The tail of a classroom robot runs on a loose glass ball that may roll in any direction. Needed: the part that keeps the ball in its place under the body.

Datum: the floor under the ball's centre.
- Ball: 12 mm nominal, 11.7 to 12.3 as supplied. It must not fall out when the robot is lifted.
- Above it lies a PTFE disc, 14 x 3.2 mm, set 1.2 mm deep in a 14.4 mm recess in the body's flat underside, which is at z 14. The disc takes the robot's load, up to 30 N; this part must not.
- The underside has 1.75 mm holes, 10 deep, at 13.5 mm to the left and right.
- A battery lid's round ear, 6.4 mm across, is centred 9.7 mm ahead and 12 mm to the right.
- Keep 1.5 mm off the floor with any ball.
- Dry, dusty floors; 300 a year.

The ball goes in from above and the body shuts it in, so the cup needs only a mouth too small for it. At 11 mm the mouth holds even an 11.7 mm ball. The 12.6 mm bore leaves 0.3 mm a side round a nominal ball and 0.15 round the largest.

Above the bore a wider seat, 14.4 mm, takes the lower part of the disc, which so leads the cup to its place within 0.4 mm a side. The screws, with 0.15 mm a side in their 2.5 mm holes, then centre it. The shoulder stays 0.3 mm below the disc: the cup seats on the underside alone and the load goes past it.

The outside is 20 mm round, with two ears 2.5 thick for 2.2 x 9.5 tapping screws. It passes the lid's ear by about 2 mm. The lip ends 2.2 mm above the floor, 1.9 with the smallest ball.

PLA, filament-printed upside down on the ears in 0.1 mm layers, lets the lip close in gradually without supports.

The part in OpenSCAD (millimetres):

```openscad
// Caster cup. Its origin is the ball's lowest point; the ball and its PTFE disc go in from above, and the underside of the tub, the robot's body, shuts them in.

$fn = 96;
eps = 0.01;

TUB_BOTTOM = 14;
PLAY = 0.2;
LEAD_IN = 0.5;
CLEAR_D = 2.5;
CASTER_D = 20;
CASTER_LIP_Z = 2.2;
CASTER_EDGE_R = 1.2;
// a glass marble, 11.7 to 12.3
BALL_D = 12;
BALL_PLAY = 0.3;
CASTER_MOUTH = 11;
PAD_D = 14;
PAD_PLAY = 0.5;  // under the disc's edge, so that the cup seats on the body's underside alone
CASTER_EAR_X = 13.5;
CASTER_EAR_W = 7;
CASTER_EAR_T = 2.5;
CASTER_SCREWS = [for (s = [1, -1]) [s * CASTER_EAR_X, 0]];

bore = BALL_D / 2 + BALL_PLAY;
ball_z = BALL_D / 2;
seat = PAD_D / 2 + PLAY;
shoulder = BALL_D + PLAY - PAD_PLAY;

module ears() {
    translate([0, 0, TUB_BOTTOM - CASTER_EAR_T])
        linear_extrude(CASTER_EAR_T)
            hull()
                for (p = CASTER_SCREWS)
                    translate(p) circle(d = CASTER_EAR_W);
}

module body() {
    rotate_extrude()
        hull() {
            polygon([
                [0, CASTER_LIP_Z],
                [CASTER_D / 2 - CASTER_EDGE_R, CASTER_LIP_Z],
                [CASTER_D / 2, TUB_BOTTOM],
                [0, TUB_BOTTOM]
            ]);
            translate([CASTER_D / 2 - CASTER_EDGE_R, CASTER_LIP_Z + CASTER_EDGE_R])
                circle(CASTER_EDGE_R);
        }
}

module cavity() {
    rotate_extrude()
        polygon([
            [0, CASTER_LIP_Z - eps],
            [CASTER_MOUTH / 2, CASTER_LIP_Z - eps],
            [CASTER_MOUTH / 2, CASTER_LIP_Z + 0.3],
            [bore, ball_z - 2],
            [bore, shoulder - (seat - bore)],
            [seat, shoulder],
            [seat, TUB_BOTTOM - LEAD_IN],
            [seat + LEAD_IN, TUB_BOTTOM],
            [seat + LEAD_IN, TUB_BOTTOM + eps],
            [0, TUB_BOTTOM + eps]
        ]);
}

difference() {
    union() {
        ears();
        body();
    }
    cavity();
    for (p = CASTER_SCREWS)
        translate([p[0], p[1], TUB_BOTTOM - CASTER_EAR_T - eps])
            cylinder(d = CLEAR_D, h = CASTER_EAR_T + 2 * eps);
}
```
